Motor power enters a robot arm through a rectangular socket on a flat, painted aluminium plate. Design the seal between the two.

- Socket flange: 140 × 43 mm with 4 mm corners, and four M4 screws at 130 × 32 mm, centred on it.
- The socket's body, 111 × 34 mm, passes through an opening of 112 × 35 mm with 3 mm corners in the plate, on the same centre.
- The seal must keep out dust and splashed coolant (IP54) and stand oil.
- It should not show or catch beyond the flange.
- The socket is seldom removed. 300 robots a year, one socket of this size on each.

Both faces are flat and the screws are close to the corners, so a flat gasket seals here without a groove. NBR stands the coolant and oil. At 300 a year it is laser-cut from sheet, which needs no tool.

The outline follows the flange, 140 × 43 mm with 4 mm corners, so nothing stands out. The window matches the plate's opening, 112 × 35 mm. That leaves a band 4 mm wide along the long sides and 14 mm at the ends. The holes are 4.5 mm, with 2.7 mm of rubber left outside them.

The sheet is 1 mm thick and is tightened to about 0.85. That takes up the paint and small errors of flatness, without squeezing the narrow band out sideways.

CAD program (CadQuery, mm):

```python
"""Power gasket, flat on XY and centred on the socket's flange."""

import cadquery as cq

GASKET = 1
M4_CLEAR = 4.5

# lengths of the socket's flange, opening and screw pattern
SOCKET_FLANGE = 140
SOCKET_WINDOW = 112
SOCKET_SCREWS = 130
SOCKET_W = 43
SOCKET_WINDOW_W = 35
SOCKET_PITCH = 32

socket_window = (
    cq.Workplane("XY")
    .rect(SOCKET_WINDOW, SOCKET_WINDOW_W)
    .extrude(GASKET)
    .edges("|Z")
    .fillet(3)
)

result = (
    cq.Workplane("XY")
    .rect(SOCKET_FLANGE, SOCKET_W)
    .extrude(GASKET)
    .edges("|Z")
    .fillet(4)
    .faces(">Z")
    .workplane(origin=(0, 0, GASKET))
    .rarray(SOCKET_SCREWS, SOCKET_PITCH, 2, 2)
    .hole(M4_CLEAR)
    .cut(socket_window)
)
```
